- Clamps a microscope's condenser in its carrier ring by hand; it is loosened only to take the condenser out.
- Datum: the condenser's vertical axis. The screw lies level and points at it from the left.
- Condenser barrel: radius 19.
- Carrier ring: outside radius 29, threaded M3 x 0.5 right through its wall.
- Overhead: the stage's underside is 10.5 above the screw's axis out to a radius of 35, and 16 above it beyond that. Fingers must get at the head.
- Expect a careless sideways knock of 20 N on the head.
- Quantity: 2,000 a year.

Fingers need the higher space that begins 35 mm from the axis. The shank is therefore 20.5 mm long, which puts the head between radii of about 39.5 and 47 mm. The head is 5.5 mm across, 7.5 mm long and knurled.

A long M3 screw is easily bent. A 20 N knock at the head's end acts 18 mm from the carrier's rim. On the thread's 2.39 mm root that is 360 / 1.34 = about 270 MPa, so I choose free-cutting steel, whose cold-drawn yield is near 400 MPa. Nickel plating keeps it from rusting under damp fingers.

The thread is 12 mm long, enough to fill the 10 mm wall when clamped. Behind it the shank drops to 2.34 mm, just under the thread's root, so the thread runs out cleanly. The tip is chamfered to 2.3 mm to start easily. It is all turned, threaded and knurled in one chucking.

CAD program (FreeCAD, mm):

```python
"""Condenser screw. The origin is the middle of its tip, 19 mm left of the condenser's axis when clamped; +Z runs level to the left, out to the head."""

import FreeCAD as App
import Part
from FreeCAD import Vector

d = 3
length = 20.5
head_d = 5.5
head_l = 7.5
thread = 12
tip = 2.3
edge = 0.6

screw = Part.makeCylinder(d / 2, thread)
tip_edges = [e for e in screw.Edges if e.CenterOfMass.z < 0.01]
screw = screw.makeChamfer((d - tip) / 2, tip_edges)

neck = Part.makeCylinder(0.78 * d / 2, length - thread, Vector(0, 0, thread))

head = Part.makeCylinder(head_d / 2, head_l, Vector(0, 0, length))
rims = [e for e in head.Edges if isinstance(e.Curve, Part.Circle)]
head = head.makeChamfer(edge, rims)

result = screw.fuse([neck, head]).removeSplitter()
Part.show(result)
```
